A robot's battery must stay put when the brakes slam on, yet lift straight out by hand. Please design what locates its foot.

The pack is 190 mm across, 130 mm along the direction of travel and 135 mm high, and weighs 4.6 kg. It stands on a 4 mm rubber pad. Below is a flat plate with M4 threads on 150 × 90 mm about the battery's middle. Two straps, 25 mm wide, hold the pack down. They run down its front and rear faces, 55 mm either side of the middle, and through the plate, so these lanes must stay free. Allow 6 m/s² for full braking, fore or aft. Indoor use, 50 a year.

At 6 m/s² the pack pushes with 28 N, so a light folded tray is enough. I use 2 mm 5052, which bends to an inside radius of one thickness. It is laser-cut as a cross and folded up on four sides; the walls don't meet, so no corner needs welding.

The front and rear walls are tabs 56 mm wide. They end 28 mm from the middle, while the straps begin at 42.5 mm. Even with the whole push at its top edge, a tab sees about 16 MPa at the bend. The floor and its side walls measure 118 mm along the direction of travel, so they stop short of the straps too.

All walls are 24 mm high. Above floor and pad they still hold the lowest 18 mm of the pack, with 1 mm of play all round for lifting it out. Four 4.5 mm holes take the screws.

The part in FreeCAD (millimetres):

```python
"""Battery tray."""

import FreeCAD as App
import Part
from FreeCAD import Vector

QUADRANTS = [(1, -1), (-1, -1), (1, 1), (-1, 1)]
CLEARANCE = {2.5: 2.7, 3: 3.4, 4: 4.5, 5: 5.5, 6: 6.6}
EAR_R = 5
BATTERY = (190, 130, 135)
TRAY_T, TRAY_H, TRAY_TAB, TRAY_SCREWS, TRAY_PLAY = 2, 24, 56, (150, 90), 1
TRAY_HALF = [size / 2 + TRAY_PLAY + TRAY_T / 2 for size in BATTERY[:2]]  # to the middle of each wall
TRAY_SIDE = 2 * (TRAY_HALF[1] - 4 * TRAY_T)


def grid(span):
    """The four corners of a rectangle about the origin."""
    return [(sx * span[0] / 2, sy * span[1] / 2) for sx, sy in QUADRANTS]


def block(half, width, z, radius):
    """A block from z up to the rim, with its lower edges along Y rounded."""
    box = Part.makeBox(2 * half, width, TRAY_H - z, Vector(-half, -width / 2, z))
    edges = [e for e in box.Edges
             if abs(e.CenterOfMass.z - z) < 0.01 and abs(e.CenterOfMass.x) > half - 0.01]
    return box.makeFillet(radius, edges)


def bent(half, width, t):
    """A sheet with both ends bent up square, with an inside radius of one thickness."""
    return block(half + t / 2, width, 0, 2 * t).cut(block(half - t / 2, width, t, t))


t, (half_x, half_y) = TRAY_T, TRAY_HALF
sides = bent(half_x, TRAY_SIDE, t)
tabs = bent(half_y, TRAY_TAB, t).rotated(Vector(0, 0, 0), Vector(0, 0, 1), 90)
tray = sides.fuse(tabs).removeSplitter()

ears = [e for e in tray.Edges
        if abs(e.CenterOfMass.z - TRAY_H) < 0.01 and abs(e.Length - t) < 0.01]
tray = tray.makeFillet(EAR_R, ears)

holes = [Part.makeCylinder(CLEARANCE[4] / 2, t, Vector(x, y, 0)) for x, y in grid(TRAY_SCREWS)]
tray = tray.cut(holes)

result = tray
Part.show(result)
```
